This is the face that a gloved user presses on a laboratory instrument. Datum: panel centre, x right, y up, mm.

Requirements:
- Lies in a panel recess 158 wide with straight sides 83 high; the upper edge bows up by 7, the lower edge down by 5. Corners R1.5 above, R5.5 below.
- An adhesive layer 0.2 thick lies under it; recess floor to panel face is 0.45.
- Works eleven snap domes, 8.4 across, 0.5 high, travel 0.35, standing on the recess floor: start at (58,−13.5); two at (−65,−13) and (−65,−25); eight at x ±11.75 and ±35.25, y −0.5 and −26.
- A display shows through a clear opening 86 wide, from y 14.2 to 33.2.
- A lamp shines at (−72.5,−1).
- Wiped with 70% ethanol; no open joints round the keys.
- 1,500 a year.

One unbroken film seals all the keys, and polyester stands up to ethanol. I take 0.254 mm film, which with the 0.2 mm adhesive lies flush in the recess.

The domes are 0.5 mm high and the adhesive gives only 0.2 mm of room. So each key is embossed 0.4 mm, hot, over a plate. That leaves 0.1 mm over the dome, and the finger can feel the key's edge. The key's sides slope gently, so the film is not drawn thin.

Every key top covers its 8.4 mm dome: the arrows are 9 × 10 mm, the two bars 18 × 8.5 mm, and start is a 16 mm round that is easy to find.

After embossing, a router cuts the outline, 0.5 mm inside the recess all round, the 3.2 mm lamp hole and an 85 × 18 mm window. The window is a little smaller than the opening behind it and hides its edge.

The part in CadQuery (millimetres):

```python
"""Keypad."""

import math
import cadquery as cq

FILM, EMBOSS, KEYPAD, KEYPAD_ARCH, KEYPAD_R = 0.254, 0.4, (157, 82), (7, 5), 5  # the film's gauge of 10 mil and the keys' height
WINDOW = (85, 18)
DISPLAY_Y = 24
ARROW, ARROW_KEYS = (9, 10), [(23.5 * (i - 1.5), y) for y in (-0.5, -26) for i in range(4)]
BAR, BAR_KEYS = (18, 8.5), [(-65, -13), (-65, -25)]
START_D, START_KEY, LAMP, LAMP_HOLE = 16, (58, -13.5), (-72.5, -1), 3.2
KEY_R = 1.5


def keypad_blank():
    a, b = KEYPAD[0] / 2, KEYPAD[1] / 2
    return (
        cq.Workplane("XY")
        .moveTo(-a, b)
        .threePointArc((0, b + KEYPAD_ARCH[0]), (a, b))
        .lineTo(a, -b)
        .threePointArc((0, -b - KEYPAD_ARCH[1]), (-a, -b))
        .close()
        .extrude(FILM)
        .edges("|Z").edges("<Y").fillet(KEYPAD_R)
        .edges("|Z").edges(">Y").fillet(1)
    )


def raised_keys(z):
    spread = EMBOSS * math.tan(math.radians(55))  # the keys widen by this much at their foot
    return (
        cq.Workplane("XY", origin=(0, 0, z))
        .pushPoints(ARROW_KEYS)
        .rect(ARROW[0] - 2 * KEY_R, ARROW[1] - 2 * KEY_R)
        .offset2D(KEY_R + spread)
        .extrude(EMBOSS, taper=55)
        .pushPoints(BAR_KEYS)
        .rect(BAR[0] - 2 * KEY_R, BAR[1] - 2 * KEY_R)
        .offset2D(KEY_R + spread)
        .extrude(EMBOSS, taper=55)
        .pushPoints([START_KEY])
        .circle(START_D / 2 + spread)
        .extrude(EMBOSS, taper=55)
    )


def make_keypad():
    """Adhesive polyester film with eleven embossed keys."""
    window = (
        cq.Workplane("XY")
        .box(*WINDOW, 4 * FILM)
        .edges("|Z").fillet(1.1)
        .translate((0, DISPLAY_Y, 0))
    )
    lamp = cq.Workplane("XY").pushPoints([LAMP]).circle(LAMP_HOLE / 2).extrude(2 * FILM, both=True)
    return (
        keypad_blank()
        .cut(window)
        .cut(lamp)
        .union(raised_keys(FILM))
        .cut(raised_keys(0))
    )


result = make_keypad()
```
